Two thin leads leave a motor's brake housing through a window, and this part seals them to IP44. It also keeps the small plug behind the window from creeping off its pins.

Datum: the housing's flat, outward positive. The leads are 1.3 mm in diameter, 2 mm apart. The window is a round-ended slot, 3.7 × 5.7 mm. The plug's back lies at -1.6. Outside, a screwed-on block covers the window. Its pocket is 6.5 × 8.6 mm with R2 corners, 4 mm deep, with 1° of draft, and the leads leave through its roof with 0.35 mm round them.

The leads may be pulled with 30 N. Surroundings reach 80 °C, with oil mist. One goes into every motor, 20,000 a year.

Oil mist and 80 °C point to NBR, compression-moulded and parted at the shoulder.

The seal comes from squeezing. The body is 6.1 × 8.2 mm, so it drops into the pocket with 0.2 mm a side, but it is 4.6 mm high in a pocket 4 mm deep. When the block is screwed down, the rubber spreads, fills the pocket and closes on the leads. Their holes are 1.05 mm, 0.25 mm under the wire, so they grip before that. Rubber changes shape but doesn't shrink: the body holds 202 mm³, and the pocket has 196 mm³ beside the leads. The window is overfull too: the nose, below, brings 28 mm³ to the 23 mm³ that it finds there beside the leads. So 11 mm³ in all must escape, into the gap round the leads in the roof and inward round the plug. Whether the screws then draw the block down flat has to be tried; if they don't, a body 4.4 mm high, with 193 mm³, goes in, and less than 3 mm³ is left over.

A nose of 4.1 × 6.1 mm presses into the 3.7 × 5.7 mm window and seals its edge; a 0.4 mm chamfer starts it. It reaches 1.5 mm inward and ends 0.1 mm from the plug's back, so the plug can't leave its pins. How much of the 30 N the grip takes before the plug's crimps feel it has to be tested.

The part in build123d (millimetres):

```python
"""Brake grommet."""

from build123d import *

BRAKE = dict(at=72.5, face=29.4, size=(10.5, 20, 7.5), screws=(0, 6.8), sunk=3, row=0.2, leads=2, pitch=2, d=1.3, pocket=(6.5, 8.6, 4), wall=1.2, nose=1.5)
NOSE_GRIP, LEAD_GRIP, GROMMET_PLAY, GROMMET_SQUEEZE = 0.2, 0.25, 0.4, 0.15


def drafted(sketch, length, angle):
    """A sketch drawn along its normal, its walls leaning in by the draft angle."""
    with BuildPart() as prism:
        extrude(sketch, amount=length)
        base = Plane(sketch.faces()[0])
        draft([f for f in prism.faces() if abs(f.normal_at().dot(base.z_dir)) < 0.5], base, angle)
    return prism.part


def lead_row(outlet, wall):
    """The outline round an outlet's leads, that far outside them."""
    across, span = outlet["d"] + 2 * wall, (outlet["leads"] - 1) * outlet["pitch"]
    with BuildSketch() as sketch:
        if span:
            SlotCenterToCenter(span, across, rotation=90)
        else:
            Circle(across / 2)
    return sketch.sketch


def window(outlet, grip=0):
    """The opening in the housing under the block, which also guides the plug onto its pins; with grip, the nose's outline, that far outside it."""
    return lead_row(outlet, outlet["wall"] + grip)


def lead_places(outlet):
    return [(k - (outlet["leads"] - 1) / 2) * outlet["pitch"] for k in range(outlet["leads"])]


def grommet_pocket(outlet, play=0):
    length, width, _ = outlet["pocket"]
    with BuildSketch() as sketch:
        RectangleRounded(length - play, width - play, 2)
    return sketch.sketch


outlet = BRAKE

height = round(outlet["pocket"][2] * (1 + GROMMET_SQUEEZE), 1)
with BuildPart() as part:
    add(drafted(grommet_pocket(outlet, GROMMET_PLAY), height, 1))
    # The nose is squeezed into the window
    extrude(window(outlet, NOSE_GRIP), amount=-outlet["nose"])
    chamfer(part.faces().sort_by(Axis.Z)[0].edges(), 2 * NOSE_GRIP)
    with Locations(*[(0, y, height) for y in lead_places(outlet)]):
        Hole((outlet["d"] - LEAD_GRIP) / 2, height + outlet["nose"])

result = part.part
```
